A lip seal parts two grease chambers in a robot's wrist, where a rotating drive tube passes from one to the other. The tube is soft structural steel and cannot run under a lip, so it needs a separate running surface.

Distances are back from the wrist centre. The tube is ground to Ø31.4 from 284 mm forward to its front end. The seal, 35 × 47 × 7, sits from 271 to 278 mm in the wrist housing. That housing is pushed on from the front, with the seal already in it. Around the tube, Ø41 is free between 260 and 300 mm.

The tube turns at up to 1,630 rpm. Our own fitters replace the seal and want to renew its running surface at the same time. Quantity: 1,500 a year, plus spares.

At 1,630 rpm the lip slides at π × 0.035 × 1,630/60 = 3 m/s, so the surface must be hard and ground. The seal asks for Ø35 and the tube is Ø31.4, which leaves a wall of only 1.8 mm. I take 100Cr6 and harden it right through; on so thin a wall a hardened case would leave little core.

A press fit would make removal hard on the tube. The bore is Ø31.44 instead, 0.04 mm over, and the sleeve is bonded on. Cold, the bond holds harder than a light press fit, so to renew the sleeve the fitters heat it to about 250 °C and draw it off forward while it is hot.

It is 18 mm long. With its rear end at 284 mm, it reaches 6 mm behind the seal and 5 mm ahead of it. The front edge has a taper 3 mm long and 0.8 deep, because the lip slides on from that side. It is turned and hardened. The bore is ground first, then the outside on a mandrel in that bore, so that the lip's track runs true to it; the sleeve has no spare length to be held by while both are ground.

The model, in build123d:

```python
"""Wear sleeve. The hardened land of the wrist seal; it is renewed with the seal.

Its rear end, 284 mm back from the wrist centre, is z = 0, and z runs forward.
"""

import math
from typing import NamedTuple
from build123d import *

LEAD = 0.5  # lead-in chamfer of seats and turned edges
SLIP = 0.02  # half the play on the diameter between the sleeve and the tube, which retaining compound fills
LOW_TAPER = (0.8, 3)
TUBE_D = 80
BEND_LAND, WEAR_SLEEVE_X = 31.4, (736, 754)  # the drive tube's ground diameter, and the sleeve's two ends, counted forward on a scale that has the wrist centre at 1020
SEALS = {"input": (50, 72, 12), "tube": (TUBE_D, 100, 10), "twist": (24, 32, 4), "bend": (38, 48, 4), "roll": (52, 72, 8), "stub": (48, 62, 8), "wrist": (35, 47, 7), "hand": (70, 85, 7)}


def joined(arcs):
    """The face inside corners (one point) and arcs (three points), joined by straight lines."""
    edges = []
    for arc, following in zip(arcs, arcs[1:] + arcs[:1]):
        if len(arc) == 3:
            edges.append(Edge.make_three_point_arc(*arc))
        if (following[0] - arc[-1]).length > 1e-6:
            edges.append(Edge.make_line(arc[-1], following[0]))
    face = Face(Wire(edges))
    return face if face.normal_at().Z > 0 else -face


def outline(corners):
    """A polygon of corners (x, y) or (x, y, radius)."""
    points, arcs = [Vector(*c[:2]) for c in corners], []
    for k, (corner, p) in enumerate(zip(corners, points)):
        if len(corner) == 2 or not corner[2]:
            arcs.append([p])
            continue
        a, b = (points[k - 1] - p).normalized(), (points[(k + 1) % len(points)] - p).normalized()
        half, r = math.acos(a.dot(b)) / 2, corner[2]
        arcs.append([p + a * (r / math.tan(half)), p + (a + b).normalized() * (r / math.sin(half) - r), p + b * (r / math.tan(half))])
    return joined(arcs)


def rod(plane, d, start, end):
    return Solid.make_cylinder(d / 2, end - start, plane.offset(start))


def turned(corners, plane=Plane.XY):
    """Corners (radius, height[, fillet]) revolved about the plane's normal."""
    return plane.location * Solid.revolve(Plane.XZ.location * outline(corners), 360, Axis.Z)


def stepped(start, *steps):
    """Steps (diameter, end) as (diameter, from, to)."""
    return [(d, z0, z1) for (d, z1), z0 in zip(steps, [start, *(end for _, end in steps)])]


class Round(NamedTuple):
    """A turned piece along z: outside steps, bores, grooves and reliefs in a bore, each (diameter, from, to)."""
    outside: list
    inside: list = ()
    grooves: list = ()
    nose: list = ()  # corners (radius, z) ahead of the first step
    leads: dict = {}  # (diameter, z) of a corner: its own lead-in, across and along
    reliefs: list = ()

    def sharp_corners(self):
        """The half section, anticlockwise."""
        inside = self.inside or [(0, self.outside[0][1], self.outside[-1][2])]
        return [*self.nose, *((d / 2, z) for d, *ends in self.outside for z in ends), *((d / 2, z) for d, *ends in inside[::-1] for z in ends[::-1])]

    def corners(self):
        """The half section with a lead-in on every outer corner that has room for one; on a low step it takes the whole step."""
        sharp, corners, ends = [Vector(p) for p in self.sharp_corners()], [], (self.outside[0][1], self.outside[-1][2])
        for k, p in enumerate(sharp):
            a, b = sharp[k - 1] - p, sharp[(k + 1) % len(sharp)] - p
            broken = k >= len(self.nose) and p.X > (0 if p.Y in ends else 7) and b.cross(a).Z > 0 and min(a.length, b.length) > 2 * LEAD
            across, along = self.leads.get((2 * p.X, p.Y), (LEAD * broken, LEAD))
            corners += [p + side.normalized() * (along if not side.X else across if side.length > across + LEAD else side.length) for side in (a, b)] if across else [p]
        return [(p.X, p.Y) for k, p in enumerate(corners) if p != corners[k - 1]]

    def solid(self):
        cuts = [*(turned([(d / 2, z0), (d, z0), (d, z1), (d / 2, z1)]) for d, z0, z1 in self.grooves), *(rod(Plane.XY, *relief) for relief in self.reliefs)]
        return turned(self.corners()).cut(*cuts) if cuts else turned(self.corners())


WEAR_SLEEVE_END = SEALS["wrist"][0], WEAR_SLEEVE_X[1] - WEAR_SLEEVE_X[0]
WEAR_SLEEVE = Round(stepped(0, WEAR_SLEEVE_END), stepped(0, (BEND_LAND + 2 * SLIP, WEAR_SLEEVE_END[1])), leads={WEAR_SLEEVE_END: LOW_TAPER, (SEALS["wrist"][0], 0): (0.3, 0.3)})

with BuildPart() as part:
    add(WEAR_SLEEVE.solid())

result = part.solid()
```
